At each end of its stroke a piston lands on a cylinder cap, and a soft ring must take the last of the blow. Each cylinder has two, which makes 10,000 a year.

Measure from the piston's end face, where the ring's back rests. This face is 25.1 mm across, and behind it a cone widens to 28 mm over 2.5 mm. In front of the face the piston has an 18 mm seat, 1.6 mm long, then a bead of 19.5 mm that ends 2.5 mm from the face. The ring must go on by hand and stay on. The cap must meet it 3.5 mm from the face, since this sets the stroke.

The cap's flat runs from 21.6 to 31.2 mm diameter; inside that is the opening through which air arrives. Even with the ring pressed on the cap, this air must reach the piston's rim in the 32 mm bore. The resting load is 804 N, in greased air at -20 to 80 °C.

The ring must stretch over a bead and take knocks, so it is moulded in TPU. The grade is 95 Shore A, since a softer one would give way too far under the resting load when hot.

At the back a lip with a 17.6 mm bore, 1.4 mm thick, grips the 18 mm seat behind the bead. It must stretch by 11% to pass the bead, which is stiff work in this grade, so the ring is warmed to about 60 °C and pushed on by hand, one side first. In front of the lip the bore opens to 20 mm, clear of the bead. The ring is 3.5 mm thick as the stroke demands, so its face stands 1 mm beyond the bead.

With 27 mm outside, it covers about 170 mm² of the cap's flat after the notches, but the piston backs it only out to 25.1 mm. About 111 mm² is squeezed straight between the two, so 804 N presses it there with up to 7.2 MPa. The landing itself has to be tested.

Four notches, 2.5 mm wide and 1.5 mm deep, cross the face from bore to rim. Without them the ring would seal on the cap, and starting air would reach only the middle of the piston. Their depth allows for the squeeze: even a TPU of 95 Shore A, with some 30 MPa of stiffness left at 80 °C, gives way by 7.2 / 30 × 3.5 = 0.84 mm, which would close notches of 0.8 mm. These keep 1.5 - 0.84 = 0.66 mm, less what the TPU bulges into them. The outside and the wider bore have 2° of draft, and all the shape lies on one side of the flat back, for a simple mould.

The part in FreeCAD (millimetres):

```python
"""Buffer ring, in TPU of 95 Shore A."""

import math
import FreeCAD as App
import Part
from FreeCAD import Vector

BUFFER_SEAT = 18
BUFFER_GROOVE = 1.6
BUFFER_D, BUFFER_T, BUFFER_BORE = 27, 3.5, 20
BUFFER_LIP_D, BUFFER_LIP_T = BUFFER_SEAT - 0.4, BUFFER_GROOVE - 0.2
NOTCHES, NOTCH_W, NOTCH_DEEP = 4, 2.5, 1.5  # let air past a buffer that lies on its cap, even when it is hot and squeezed by 0.84
SOFT_DRAFT = 2


def half_section(*corners):
    """Half of a round piece's section, from its corners as (diameter, z)."""
    points = [Vector(d / 2, 0, z) for d, z in corners]
    return Part.Face(Part.makePolygon(points + points[:1]))


def taper(length, degrees):
    """What a cone of that half angle gains in diameter."""
    return 2 * length * math.tan(math.radians(degrees))


buffer = half_section(
    (BUFFER_LIP_D, 0), (BUFFER_D, 0), (BUFFER_D - taper(BUFFER_T, SOFT_DRAFT), BUFFER_T),
    (BUFFER_BORE + taper(BUFFER_T - BUFFER_LIP_T, SOFT_DRAFT), BUFFER_T), (BUFFER_BORE, BUFFER_LIP_T), (BUFFER_LIP_D, BUFFER_LIP_T)
).revolve(Vector(0, 0, 0), Vector(0, 0, 1), 360)

notch = Part.makeBox(BUFFER_D / 2, NOTCH_W, NOTCH_DEEP, Vector(BUFFER_D / 4, -NOTCH_W / 2, BUFFER_T - NOTCH_DEEP))
for i in range(NOTCHES):
    buffer = buffer.cut(notch.rotated(Vector(0, 0, 0), Vector(0, 0, 1), i * 360 / NOTCHES))

result = buffer.removeSplitter()
Part.show(result)
```
